Grippers are changed often on our palletizing robot, and your part is what they bolt to. The tool side must follow ISO 9409-1-125-6-M10: six M10 on a 125 mm circle, a 10 mm dowel hole on the same circle, an 80 mm centring bore.

Above it is a reducer's output, 120 mm across, with nine M8 threads on a 100 mm circle, the first 20° from the dowel. In its middle are a 50 mm recess, 4 mm deep, and a 16 mm oil way. A 60 mm O-ring in its face seals against your part. The oil must be drainable from below with the gripper off. A fixed pointer ends 12 mm below the output's face, 105 mm from the axis, and needs a zero mark to point at. When the axis stands at zero, the pointer is in line with the dowel hole.

Torque peaks at 820 N m, and the gripper with its load weighs 110 kg. 600 a year.

Repeated tool changes wear threads, so the flange is turned from 42CrMo4 and blackened, not made of aluminium. It is 160 mm across and 23.5 mm thick, and the M10 threads go right through.

A 3 mm high spigot centres it in the reducer's recess. Nine M8 screws hold it: at 25 kN each, friction carries 9 x 25 x 0.12 x 50 mm = 1,350 N m against 820. Their heads sink into 10 mm deep counterbores, below the tool face, and these clear both the 80 mm bore and the M10 threads.

The centring bore is 8 mm deep. In its floor an M14 plug closes the oil way, sunk 4 mm further, so it can be undone once the gripper is off. Dowel hole, centring bore and counterbores are cut in one set-up. A 4 mm dimple in the rim, at the pointer's height, is the zero mark.

The model, in FreeCAD:

```python
"""Tool flange.

Z = 0 is the tool face, and Z runs up to the reducer, whose output face lies at 23.5. Dowel hole and zero mark are on +X.
FLANGE_DROP, WRIST_OUTPUT and WRIST_POINTER_TIP are measured from the wrist's pivot, 251.5 above the tool face.
"""

import math
import FreeCAD as App
import Part
from FreeCAD import Vector

FLANGE_DROP = 251.5
LEAD_IN = 0.8
JIG_POINT = 118
SLIP = 0.03
CLEAR = {3: 3.4, 4: 4.5, 5: 5.5, 6: 6.6, 8: 9, 10: 11, 12: 13.5, 16: 17.5}
HUB_PILOT = 3
WRIST_OUTPUT = -228
FLANGE_D, TOOL_CIRCLE, TOOL_PILOT = 160, 125, 80  # ISO 9409-1-125-6-M10
DRAIN_SEAT = 12
OUTPUT_CIRCLE, OUTPUT_COUNT, OUTPUT_SCREW = 100, 9, 8
END_CHAMFER = 0.5


def polar(radius, angle):
    return radius * math.cos(math.radians(angle)), radius * math.sin(math.radians(angle))


def ring(circle, count, start=0):
    return [polar(circle / 2, start + 360 * k / count) for k in range(count)]


def turned(profile):
    """A solid of revolution about Z through (radius, z)."""
    points = [Vector(r, 0, z) for r, z in profile]
    face = Part.Face(Part.makePolygon(points + points[:1]))
    return face.revolve(Vector(0, 0, 0), Vector(0, 0, 1), 360)


def point_of(d, angle):
    return d / 2 / math.tan(math.radians(angle / 2))


def bore(at, d, z0, z1):
    return Part.makeCylinder(d / 2, z1 - z0, Vector(at[0], at[1], z0))


ORIGIN = (0, 0)
WRIST_POINTER_TIP = -240
FLANGE_T = FLANGE_DROP + WRIST_OUTPUT
TOP = FLANGE_T + HUB_PILOT
TOOL_SCREWS, TOOL_DOWEL = ring(TOOL_CIRCLE, 6, 30), (TOOL_CIRCLE / 2, 0)
OUTPUT_RING = ring(OUTPUT_CIRCLE, OUTPUT_COUNT, 180 / OUTPUT_COUNT)

flange_r, hub_r = FLANGE_D / 2, (50 - SLIP) / 2
blank = turned([
    (0, 0),
    (flange_r - END_CHAMFER, 0),
    (flange_r, END_CHAMFER),
    (flange_r, FLANGE_T - END_CHAMFER),
    (flange_r - END_CHAMFER, FLANGE_T),
    (hub_r, FLANGE_T),
    (hub_r, TOP - END_CHAMFER),
    (hub_r - END_CHAMFER, TOP),
    (0, TOP),
])

# tool pilot, with its lead-in
pilot_r = TOOL_PILOT / 2
features = [turned([(0, -0.2), (pilot_r + LEAD_IN + 0.2, -0.2), (pilot_r, LEAD_IN), (pilot_r, 8), (0, 8)])]
# counterbores and output screws
features += [bore(at, 14.5, -1, 10) for at in OUTPUT_RING]
features += [bore(at, CLEAR[OUTPUT_SCREW], 9, FLANGE_T + 1) for at in OUTPUT_RING]
# dowel
features.append(bore(TOOL_DOWEL, 10, -1, FLANGE_T + 1))
# drain plug face
features.append(bore(ORIGIN, 22, 7, DRAIN_SEAT))

# tool screws
holes = [bore(at, 10, -1, FLANGE_T + 1) for at in TOOL_SCREWS]
# drain plug
holes.append(bore(ORIGIN, 14, DRAIN_SEAT - 1, TOP + 1))
# zero mark
zero_mark = turned([(0, -3 - point_of(4, JIG_POINT)), (2, -3), (2, 1), (0, 1)])
zero_mark.Placement = App.Placement(
    Vector(FLANGE_D / 2, 0, FLANGE_DROP + WRIST_POINTER_TIP), App.Rotation(Vector(0, 1, 0), 90))
holes.append(zero_mark)

result = blank.cut(features).cut(holes)
Part.show(result)
```
